- Rear corner of a drone's body: it spaces two plates 9 mm apart, holds a landing leg and houses a tail lamp.
- Datum: x and y from the craft's centre, z from midway between the plates. Right side given; the left mirrors it.
- Plates end at y -63.5 and x 33. Above them an arm's underside, at z 6, reaches back to y -68.
- Dowels, 3 mm, enter the top 4 mm deep at (21.2, -48) and (23, -60.5). An M2 bolt passes the first; an M2 screw from above needs a thread at the second.
- Leg at y -55.3: neck 4.4 mm wide, head 8.6 wide and 2.4 thick, its outer face at x 30.2. It goes in from below and pulls outward with 154 N on its lower half.
- Lamp on x 27.7, z 0, facing aft: lens 13.2 mm across, 1.4 thick; reflector 6 long, 10.6 tapering to 5.4 mm. Its cable plug needs a 4 mm hole.
- Battery leads run inside x 17.
- 6,000 a year, outdoors.

One mould can serve both sides if the block is symmetric about its mid-plane and is turned over. So every seat, notch and pocket appears in both faces. At 6,000 a year in glass-filled nylon, the mould opens along z and one slide forms the lamp's bore.

The body is an open frame with 1 degree of draft. The leg hooks behind a 2.6 mm wall with a 4.8 mm slot, and a 1.8 mm rib ties that wall inward. If half the height bears, each lip takes 77 N at 1.15 mm: about 17 MPa. Small crush ribs take up the leg's play.

The lamp barrel starts 10 mm wide between the plates and widens toward the tail. It stays low enough to pass under the arm, with 0.3 mm to spare at y -68. Its bore steps from the lens seat to a cone for the reflector, then to the 4 mm cable hole. The dowel seats are 2.97 mm, a light press, and the seat below the second dowel takes a threaded insert.

The part in CadQuery (millimetres):

```python
"""Tail block. Its rear wall is the T-slot's second rib."""

import math
import cadquery as cq

MOTOR_Y = 90
BLOCK_H = 9
BODY_X, BAY_X = 33, 18.5  # half widths over the lamp blocks and inside the battery bay
DRAFT = 1
MOULD_GAP = 0.1
CLEAR_M2 = 2.2
BOSS_D = 6
BOLT_X = 21.2
TAIL_BOLT = (BOLT_X, -48)
FLANGE_SCREW = (23, -60.5)
REAR_DOWELS = [TAIL_BOLT, FLANGE_SCREW]
DOWEL = (2.3, 3, 7.5)
DOWEL_SEAT = 4
DOWEL_PRESS = 0.03
TAIL_EDGE = [(BAY_X, -63.5), (BODY_X, -63.5), (BODY_X, -48.5)]
LEG_Y = {MOTOR_Y: 66.3, -MOTOR_Y: -55.3}
NECK_W = 4.4
T_WALL = 2.6
T_PLAY = 0.1
T_RIB, T_POCKET = 1.8, 9  # a rib on each side of the T-head's pocket ties that wall to the inner one
CRUSH, CRUSH_R, CRUSH_Y = 0.04, 0.6, 3.3  # six ribs in the block, and the two plates, each press so far into the leg
LAMP_X, LAMP_HOLE, LEAD_IN = 27.7, 4, 0.3  # the hole passes a 2-way Pico-EZmate plug
TAIL_BLOCK = [*TAIL_EDGE, (23.7, -43.5), (BAY_X, -44.5)]
TAIL_ROOM = [(20, LEG_Y[-MOTOR_Y] - T_POCKET / 2), (BODY_X - T_WALL, LEG_Y[-MOTOR_Y] - T_POCKET / 2), (BODY_X - T_WALL, -49.3), (23.4, -45.2), (20, -45.9)]
TAIL_BARREL = [(-62.5, 5, 4.1), (-64, 6.4, 4.4), (-68.3, 8, 5.8), (-71.5, 9.2, 7.5), (-73.5, 9, 7.8), (-76, 7.8, 7.6)]
TAIL_LENS = (6.6, 6.6)
LENS_T = 1.4
SPOT_L = 6
SPOT_D = (5.4, 10.6)
LAMP_LEDGE = 0.8
TAIL_NOTCH = (19, -55, 5, 4)
NOTCH_H = 3


def turned(profile):
    """A solid of revolution about z from (radius, z) points."""
    return cq.Workplane("XZ").polyline(profile).close().revolve(360, (0, 0, 0), (0, 1, 0))


T_FACE = -T_WALL - 3 * T_PLAY  # the T-head's outer face, from the leg's root


def across_lamp(y):
    return cq.Workplane("XZ", origin=(LAMP_X, y, 0))


def lamp_loft(sections, ruled=False):
    """A loft through ellipses across the lamp, each given as (y, half width, half height)."""
    wires = [across_lamp(y).ellipse(wide, high).val() for y, wide, high in sections]
    return cq.Workplane(obj=cq.Solid.makeLoft(wires, ruled))


def lamp_bore(mouth, lens):
    """Lens seat, cone and wire hole of a lamp barrel that ends at y = mouth."""
    wide, high = lens[0] + MOULD_GAP, lens[1] + MOULD_GAP
    seat = across_lamp(mouth).ellipse(wide, high).extrude(-LENS_T)
    lead_in = lamp_loft([(mouth, wide + LEAD_IN, high + LEAD_IN), (mouth + LEAD_IN, wide, high)])
    cone = lamp_loft([
        (mouth + LENS_T, lens[0] - LAMP_LEDGE, lens[1] - LAMP_LEDGE),
        (mouth + LENS_T + SPOT_L + 0.1, lens[0] / 2 + 0.2, SPOT_D[0] / 2 + 0.3),
    ])
    hole = across_lamp(mouth + LENS_T + SPOT_L).circle(LAMP_HOLE / 2).extrude(-9)
    return seat.union(lead_in).union(cone).union(hole)


def crush_ribs(leg_y):
    """Their places: behind the T-slot's lips, outside them, and in the slot."""
    root, drawn = BODY_X + T_PLAY, CRUSH_Y * math.tan(math.radians(DRAFT))
    reach = CRUSH_R - CRUSH
    half = [(root + T_FACE - drawn + reach, CRUSH_Y), (root + drawn - reach, CRUSH_Y), (BODY_X - T_WALL / 2, NECK_W / 2 + reach)]
    return [(x, leg_y + end * y) for x, y in half for end in (1, -1)]


leg_y = LEG_Y[-MOTOR_Y]
top = BLOCK_H / 2

part = cq.Workplane("XY").polyline(TAIL_BLOCK).close().extrude(top, both=True, taper=DRAFT)
part = part.union(lamp_loft(TAIL_BARREL, ruled=True))

room = (
    cq.Sketch()
    .polygon([*TAIL_ROOM, TAIL_ROOM[0]])
    .push(REAR_DOWELS)
    .circle((BOSS_D - 0.6) / 2, mode="s")
    .reset()
    .push([(BODY_X, leg_y + (T_POCKET + T_RIB) / 2)])
    .rect(BODY_X, T_RIB, mode="s")
    .reset()
)
neck = (3 * T_WALL, NECK_W + 4 * T_PLAY)
room_and_neck = room.copy().push([(BODY_X, leg_y)]).rect(*neck).reset().clean()

upper_room = cq.Workplane("XY", origin=(0, 0, top)).placeSketch(room).extrude(-top, taper=DRAFT)
upper_neck = cq.Workplane("XY", origin=(BODY_X, leg_y, top)).rect(*neck).extrude(-top, taper=DRAFT)
lower_pocket = cq.Workplane("XY", origin=(0, 0, -top)).placeSketch(room_and_neck).extrude(top, taper=DRAFT)
part = part.cut(upper_room.union(upper_neck)).cut(lower_pocket)

x, y, *size = TAIL_NOTCH
for way in (1, -1):
    part = part.cut(cq.Workplane("XY", origin=(x, y, way * top)).box(*size, 2 * NOTCH_H))

rib = turned([(0, -top), (CRUSH_R / 2, -top), (CRUSH_R, 1 - top), (CRUSH_R, top - 1), (CRUSH_R / 2, top), (0, top)])
for x, y in crush_ribs(leg_y):
    part = part.union(rib.translate((x, y, 0)))

part = part.cut(lamp_bore(TAIL_BARREL[-1][0], TAIL_LENS))

seat, clear = (DOWEL[1] - DOWEL_PRESS) / 2, CLEAR_M2 / 2 + MOULD_GAP
upper = [(clear, top - DOWEL_SEAT), (seat, top - DOWEL_SEAT), (seat, top - LEAD_IN), (seat + LEAD_IN, top), (0, top)]
dowel = turned([*((r, -z) for r, z in upper[::-1]), *upper])  # a dowel's or an insert's seat in each face
for x, y in REAR_DOWELS:
    part = part.cut(dowel.translate((x, y, 0)))

result = part
```
